Background: a mobile robot backs onto a charging station, whose two spring pins press on two of these pads on its rear wall.

What the pad has to do:
- Carry 40 A for about 7 minutes at a time, many times a week, without the touching face tarnishing.
- Meet a pin with a 4 mm tip. The pins are 32 mm apart, as are the pads' centres. The robot may stop 10 mm off sideways and 4 mm off in height.
- Never let one pin bridge both pads.
- Sit on a flat seat in the plastic wall, in a shared recess 59.6 mm wide and 12.6 mm high.
- Be held at its centre by one M4 countersunk screw, which also takes the current inward. Nothing may stand above the touching face.

4,000 pads a year.

Sideways error plus half a pin is 12 mm, so the pad needs at least 24 mm of width. I make it 27 mm. At a pitch of 32 mm that leaves a 5 mm gap between pads, more than the 4 mm tip that could bridge it. The height of 12 mm covers 4 mm of error plus half the tip, each way.

Copper carries 40 A through the 12 by 4 mm section at under 1 A/mm2. The 4 mm thickness also takes the whole countersink, 2.2 mm deep, and leaves 1.8 mm of metal under the screw head. The head lies flush, so a pin can slide across it.

The blank is laser cut with 2 mm corners, countersunk in a jig and tumbled. It is then plated with 8 um of nickel, because bare copper would tarnish where the pins touch.

The model, in build123d:

```python
"""Charge contact."""

from build123d import *

CONTACT_SIZE = (27, 12, 4)
CLEAR = {3: 3.4, 4: 4.5, 5: 5.5}


def turned(profile):
    """A solid of revolution about Z from (diameter, z) corners."""
    with BuildPart() as part:
        with BuildSketch(Plane.XZ):
            with BuildLine():
                Polyline([(d / 2, z) for d, z in profile], close=True)
            make_face()
        revolve(axis=Axis.Z)
    return part.part


def countersunk_hole(size, top, bottom):
    """Clearance and seat for an ISO 10642 screw."""
    head = 2.24 * size
    return turned([(0, top), (head, top), (CLEAR[size], top - (head - CLEAR[size]) / 2), (CLEAR[size], bottom), (0, bottom)])


def contact_blank():
    with BuildSketch() as blank:
        RectangleRounded(*CONTACT_SIZE[:2], 2)
    return blank.sketch


with BuildPart() as part:
    extrude(contact_blank(), amount=CONTACT_SIZE[2])
    add(countersunk_hole(4, CONTACT_SIZE[2], 0), mode=Mode.SUBTRACT)

result = part.part
```
